- **Job:** divides the spring room from the gear room in a wind-up toy's motor, and carries three turning pieces.
- **Datum:** x across the motor from its middle, y to the back, z up from the table (mm).
- **Spring half of the case:** rim at x −1.1; outline within y −13.5 to 10.9 and z 7.4 to 41.8. Its three 1.4 mm locating pins stand at (y, z) (−11.5, 12.7), (9.1, 12.7) and (6.8, 39.2).
- **Turning pieces:** acetal, 1.6 mm bores, from x 0.05 to 5.25 with 0.15 end float, at (3.03, 30.39), (−2.70, 36.33) and (−6.45, 31.52).
- **Gear half:** closes on this part; has 1.45 mm holes on those three axes from x 5.4 to 6.4.
- **Passing through from the gear side:** a 5.8 mm disc at (−2.4, 21.7) and a 3.0 mm collar at (0, 11.73).
- **Load:** 2.5 N from gear teeth.
- **Needed:** 100,000 a year, lightly greased.

The three axes must keep their distances, so I mould their pins in one piece with the plate. PA6 suits this because acetal wheels run well on it.

The wheels start at x 0.05 and need 0.15 mm of float. This puts the gear-side face at −0.1 and makes the plate 1.0 mm thick.

The pins are 1.4 mm, giving the bores 0.2 mm of play. They reach x 6.4, so the gear half holds their tips. Held at both ends over about 5.5 mm, a pin sees 2.5 × 5.5 / 4 = 3.4 N mm, or 13 MPa. They also keep the wheels upright while the case is being closed.

The two shaft holes are 6.2 and 3.4 mm, which leaves 0.2 mm all round. Their lead-ins face the gear side, where the shafts enter. The locating holes are 1.45 mm, close on their pins, with lead-ins on the spring side.

The model, in CadQuery:

```python
"""Partition. The program's X, Y and Z are the brief's y, z and x; the origin is the same."""

from math import cos, radians, sin, sqrt
import cadquery as cq

WALL = 1.0
PLAY = 0.2
CLOSE_FIT = 0.05
LEAD_IN = 0.3
BEARING_LEAD_IN = 0.15


def polar(radius, angle, centre=(0, 0)):
    return (centre[0] + radius * cos(radians(angle)), centre[1] + radius * sin(radians(angle)))


MODULE = 0.5
MAIN_TEETH, MID_TEETH, PINION_TEETH = 32, 24, 9
MAIN_TO_PINION = MODULE * (MAIN_TEETH + PINION_TEETH) / 2
MID_TO_PINION = MODULE * (MID_TEETH + PINION_TEETH) / 2
MID_BEARING, ESCAPE_BEARING, ANCHOR_BEARING = 58, 134, 232  # each from the axis before
ESCAPE_TO_ANCHOR = 6.1
ARBOR_AT = (-2.4, 21.7)
CRANK_AT = (0, ARBOR_AT[1] - sqrt(MAIN_TO_PINION**2 - ARBOR_AT[0] ** 2))
MID_AT = polar(MAIN_TO_PINION, MID_BEARING, ARBOR_AT)
ESCAPE_AT = polar(MID_TO_PINION, ESCAPE_BEARING, MID_AT)
ANCHOR_AT = polar(ESCAPE_TO_ANCHOR, ANCHOR_BEARING, ESCAPE_AT)
WHEEL_PINS = [MID_AT, ESCAPE_AT, ANCHOR_AT]
WHEEL_PIN_D = 1.4
SHAFT_CHAMFER = 0.2
CRANK_COLLAR_D = 3.0
CASE_HALF, SPRING_ROOM = 6.4, 4.3
CASE_FLOOR = CASE_HALF - WALL
PARTITION_FROM = SPRING_ROOM - CASE_FLOOR
PARTITION_TO = PARTITION_FROM + WALL
CASE_FRONT, CASE_BACK, CASE_BOTTOM, CASE_TOP = -13.5, 10.9, 10.9, 41.8
CASE_BROW, CASE_NAPE, CASE_KNEE = -9.8, 8.6, 33.0  # where the top begins and ends (y), and where the back begins to lean (z)
CASE_CORNER = 1.8
CASE_BROW_R = 4.5
CASE_NAPE_R = 3.0
CASE_KNEE_R = 8.0
BELLY_R, BELLY_BLEND = 4.3, 1.5  # round the crank gear
STAKES_AT = [(-11.5, CASE_BOTTOM + CASE_CORNER), (CASE_BACK - CASE_CORNER, CASE_BOTTOM + CASE_CORNER), (6.8, 39.2)]
CASE_PIN_D = 1.4
HUB_DISC_D = 5.8


def bore(at, d, start, end, lead_in=LEAD_IN):
    """A bore that is entered at its start, over a lead-in."""
    way = 1 if end > start else -1
    return (
        cq.Workplane("XZ")
        .polyline([(0, start), (d / 2 + 2 * lead_in / 3, start), (d / 2, start + way * lead_in), (d / 2, end), (0, end)])
        .close()
        .revolve(360, (0, 0), (0, 1))
        .translate((*at, 0))
    )


def round_corner(plate, corner, radius):
    middle = (*corner, (PARTITION_FROM + PARTITION_TO) / 2)
    return plate.edges(cq.selectors.NearestToPointSelector(middle)).fillet(radius)


base = cq.Workplane("XY", origin=(0, 0, PARTITION_FROM))
corners = [((CASE_FRONT, CASE_BOTTOM), CASE_CORNER), ((CASE_BACK, CASE_BOTTOM), CASE_CORNER), ((CASE_BACK, CASE_KNEE), CASE_KNEE_R),
           ((CASE_NAPE, CASE_TOP), CASE_NAPE_R), ((CASE_BROW, CASE_TOP), CASE_BROW_R)]
partition = base.polyline([corner for corner, _ in corners]).close().extrude(WALL)
for corner, radius in corners:
    partition = round_corner(partition, corner, radius)
partition = partition.union(base.center(*CRANK_AT).circle(BELLY_R).extrude(WALL))
for side in (-1, 1):
    partition = round_corner(partition, (side * BELLY_R, CASE_BOTTOM), BELLY_BLEND)

# Pins that the wheels and the anchor turn on; the gear case holds their tips
for at in WHEEL_PINS:
    pin = base.center(*at).circle(WHEEL_PIN_D / 2).extrude(CASE_HALF - PARTITION_FROM)
    partition = partition.union(pin.faces(">Z").edges().chamfer(SHAFT_CHAMFER))

for at, d in ((ARBOR_AT, HUB_DISC_D), (CRANK_AT, CRANK_COLLAR_D)):
    partition = partition.cut(bore(at, d + 2 * PLAY, PARTITION_TO, PARTITION_FROM, BEARING_LEAD_IN))
for at in STAKES_AT:
    partition = partition.cut(bore(at, CASE_PIN_D + CLOSE_FIT, PARTITION_FROM, PARTITION_TO))

result = partition
```
